Behind the brush of a robot vacuum's nozzle, litter must not escape under the rear wall, nor air leak in. That wall is flat, painted aluminium, 402 mm long, and its lower edge rides 4 mm above the floor. Close most of this gap with something that gives way over joints and mats and doesn't scratch polished stone. Seen from the floor, the wall is free up to 33 mm, where sensors begin that look down behind the nozzle; keep within 3 mm of the wall so that they see the floor. It drags along at up to 0.5 m/s over grit and traces of floor cleaner. One goes on each of 100 robots a year.

Rubber gives way and doesn't scratch, and EPDM stands floor cleaners well. The shape is a plain strip, 402 × 17 × 2 mm, cut from sheet by laser, so a worn one is cheap to replace.

It is bonded to the outside of the rear wall from 1 to 18 mm above the floor. Three millimetres hang below the wall's edge and leave a gap of 1 mm. On a flat floor the strip therefore doesn't rub, which saves drag and wear, and the open area behind the brush falls from about 1,600 to 400 mm².

The upper 14 mm are the bond, some 5,600 mm² of it, because a sill bends the free edge and tries to peel the strip off. At 2 mm thick it stays inside the 3 mm that the sensors allow, and its top ends 15 mm below them. Common glues hold poorly on EPDM, so the bond needs an adhesive made for it, on a face that has been roughened and wiped with solvent.

The model, in FreeCAD:

```python
"""Nozzle lip, drawn lying flat: x runs along the wall, y is the height above the floor, and the face at z = 2 goes against the wall."""

import FreeCAD as App
import Part
from FreeCAD import Vector

NOZZLE_X = (-372, 30)

lip = Part.makeBox(NOZZLE_X[1] - NOZZLE_X[0], 18 - 1, 2, Vector(NOZZLE_X[0], 1, 0))

result = lip
Part.show(result)
```
